A welding positioner's cradle tilts between two sheet-steel towers. This part closes the inner side of one tower and carries the cradle's bearing. All positions are from the tilt axis, in mm, as seen from within the tower, where the bearing housing, junction box, earth stud and cable tie are fitted.

- The tower's inside is 284 wide. Its top is half an octagon, with flats 142 from the axis and 8 mm bends. The floor plate lies 720 below.
- An 80 mm shaft passes through on the axis.
- The bearing housing's flange is 226 across, with six 16 mm holes on a 194 circle. It shifts 3 either way while being set.
- Cables pass into a rectangular tube at 50 left, 410 down, through an opening of about 60.
- A junction box takes M6 screws at 45 and 115 right, 169 and 361 down. An earth stud (M6) sits at 5 right, 200 down, and a cable tie (M6) at 115 left, 190 down.
- Two stop discs for the cradle, 44 across, are welded to the cradle's side at 75 left and right, 136 down.
- Load: 2 kN steady, 33 kN if the cradle is driven onto a stop.
- Quantity: 200 a year.

The plate follows the tower's inside, so the folded shells can be welded round its edge. That makes it 284 wide and 862 high, laser-cut from S235.

Its 20 mm thickness serves the threads. The housing's six M10 run right through, with two diameters of engagement, so no nuts are needed on the cradle's side. The M6 threads for box, earth and cable tie are 12 deep and stay blind.

The shaft's opening is 120 across. It clears the 80 mm shaft by 20 all round, far more than the 3 mm shift, while the 226 flange still bears on a ring 53 wide. A 60 mm hole leads the cables into the tube. Sharp laser-cut edges could cut the cables' sheaths, so both are rounded by 1 mm, before the tube is welded on and hides one. Holes are tapped before welding, and the plate is painted with the tower. The threads, a circle 232 across under the housing's flange and a spot 22 across round the earth stud are masked: paint there could cut off the earth, and could let the housing slip, which friction alone holds in its 16 mm holes.

The model, in CadQuery:

```python
"""Bearing plate. The tilt axis is the origin, and the plate's side within the tower is z = 0."""

import math
import cadquery as cq

TILT_Z = 740
DRILL_POINT = 140

BED_T = 20
TOWER_HALF = 148
SHELL_T = 6
SHELL_BEND_R = 8
TOWER_PLATE_T = 20
CABLE_HOLE = (-50, 330 - TILT_Z)
CABLE_HOLE_D, CABLE_EDGE_R = 60, 1  # both edges are rounded for the cables' sheaths, before the tube is welded on
BOX_X = (25, 135)
BOX_Z = (390, 560)
BOX_MIDDLE = sum(BOX_X) / 2
BOX_BOLTS = [(x, z) for x in (BOX_MIDDLE - 35, BOX_MIDDLE + 35) for z in (BOX_Z[0] - TILT_Z - 11, BOX_Z[1] - TILT_Z + 11)]
TOWER_EARTH = (5, -200)
TIE_MOUNT = (-115, -190)

# A blind M6 thread, 12 deep, with its tapping drill's hole
thread_r, drill_r = 6 / 2, 5 / 2
thread, depth = 12, 15
tip = drill_r / math.tan(math.radians(DRILL_POINT / 2))
tapped_m6 = (
    cq.Workplane("XZ")
    .polyline([(0, 0), (thread_r, 0), (thread_r, -thread), (drill_r, -thread), (drill_r, -depth), (0, -depth - tip)])
    .close()
    .revolve(360, (0, 0, 0), (0, 1, 0))
    .val()
)

# The plate fills the shell's inside
half = TOWER_HALF - SHELL_T
facet = half * math.tan(math.radians(22.5))
foot = BED_T - TILT_Z
plate = (
    cq.Workplane("XY")
    .polyline([(half, foot), (half, facet), (facet, half), (-facet, half), (-half, facet), (-half, foot)])
    .close()
    .extrude(-TOWER_PLATE_T)
    .edges("|Z and (not <Y)")
    .fillet(SHELL_BEND_R)
)

# Cable hole
plate = (
    plate.pushPoints([CABLE_HOLE])
    .hole(CABLE_HOLE_D)
    .edges(cq.selectors.RadiusNthSelector(-1))
    .fillet(CABLE_EDGE_R)
)

# Bore, and the bearing housing's M10 threads round it
plate = plate.pushPoints([(0, 0)]).hole(120)
plate = plate.polarArray(194 / 2, 30, 360, 6).hole(10)

# Junction box, earth stud and tie mount
plate = plate.pushPoints([*BOX_BOLTS, TOWER_EARTH, TIE_MOUNT]).cutEach(lambda loc: tapped_m6.moved(loc))

result = plate
```
